- A small fixed fin under the end of each tail boom of a survey drone, adding side area behind the centre of gravity.
- Coordinates: x aft, z up from the ground, in mm.
- Boom underside above it: (495, 238), (530, 231), (562, 219), (585, 206).
- Two lugs hang from the boom, each taking an M3 screw across the fin at about (499, 229) and (573, 204). The lugs suit a fin up to 1.5 thick.
- On take-off the aircraft rears up about (250, 0) until the boom's end at (614, 193) touches the ground. The fin must not touch first.
- Air load: about 1 N sideways at 20 m/s. Knocks in handling are likelier to break it.
- 200 a year.

At 1 N the air hardly loads this fin, so the aim is a light, cheap piece that a crew can replace with two screws. It is laser-cut from 1.5 mm ABS sheet, then painted, and weighs about 6 g.

Its upper edge runs close under the boom, where the lugs hold it, and the two 3.4 mm holes are 78 mm apart. The area, about 40 cm², hangs below and tapers toward both ends.

The ground sets the lower outline. A line from the pivot to the boom's end passes z = 160 at x = 551. The fin's lowest corner is drawn at 165 there and rounded to 22 mm, so it stays clear. The rear corner has an 8 mm radius for the same reason. The margin is only a few millimetres, so the boom's end takes the contact but a stone could still reach the fin.

The part in FreeCAD (millimetres):

```python
"""Small fin, drawn flat: x is the brief's x, y is its z, and the thickness runs along z.
FRAME_LINE is the side view, in the brief's x and z, of the frame whose rear end is the boom."""

import math
import FreeCAD as App
import Part
from FreeCAD import Vector

M3_CLEAR = 3.4
FRAME_LINE = [
    (-215, 4), (-224, 8), (-227, 17), (-222, 34), (-208, 57), (-184, 83), (-153, 106), (-114, 130), (-78, 149), (-40, 162), (0, 170), (45, 174),
    (100, 170), (150, 160), (190, 153), (230, 151), (270, 157), (305, 172), (340, 197), (375, 226), (410, 248), (445, 260), (480, 263), (520, 259),
    (560, 247), (592, 229), (610, 212), (616, 202), (614, 193), (605, 190), (597, 195), (585, 206), (562, 219), (530, 231), (495, 238), (465, 237),
    (435, 228), (406, 211), (381, 190), (357, 166), (331, 144), (300, 124), (268, 110), (240, 103), (222, 97), (214, 84), (220, 62), (234, 37),
    (246, 21), (249, 12), (244, 4), (235, 3), (227, 8), (210, 29), (185, 62), (155, 93), (120, 115), (80, 126), (40, 129), (0, 126), (-40, 119),
    (-80, 106), (-120, 89), (-151, 71), (-180, 49), (-196, 29), (-202, 17), (-206, 8)]
FIN_T = 1.5
FIN_LUG_HIGH = 8
SMALL_FIN = [(482, 235, 5), (517, 190, 150), (551, 165, 22), (601, 189, 8), (577, 211, 100), (520, 233, 120)]
SMALL_FIN_LUGS = ((500, 237), (577, 211))


def rounded(corners):
    """A face inside corners (u, v, radius)."""
    points = [Vector(u, v, 0) for u, v, _ in corners]
    arcs = []
    for i, (u, v, radius) in enumerate(corners):
        corner = points[i]
        back = (points[i - 1] - corner).normalize()
        ahead = (points[(i + 1) % len(points)] - corner).normalize()
        half = back.getAngle(ahead) / 2
        setback = radius / math.tan(half)
        middle = (back + ahead).normalize() * (radius / math.sin(half) - radius)
        arcs.append((corner + back * setback, corner + middle, corner + ahead * setback))
    edges = []
    for i, (start, middle, end) in enumerate(arcs):
        edges.append(Part.Arc(start, middle, end).toShape())
        edges.append(Part.LineSegment(end, arcs[(i + 1) % len(arcs)][0]).toShape())
    return Part.Face(Part.Wire(edges))


def frame_edge(x, z, high):
    """The place high out from the frame's edge, at the point of the edge nearest x, z."""
    curve = Part.BSplineCurve()
    curve.interpolate(Points=[Vector(u, 0, v) for u, v in FRAME_LINE], PeriodicFlag=True)
    point, way = curve.getD1(curve.parameter(Vector(x, 0, z)))
    return point + way.cross(Vector(0, 1, 0)).normalize() * high


fin = rounded(SMALL_FIN).extrude(Vector(0, 0, FIN_T))
for lug in SMALL_FIN_LUGS:
    place = frame_edge(*lug, FIN_LUG_HIGH)
    fin = fin.cut(Part.makeCylinder(M3_CLEAR / 2, FIN_T, Vector(place.x, place.z, 0)))

result = fin
Part.show(result)
```
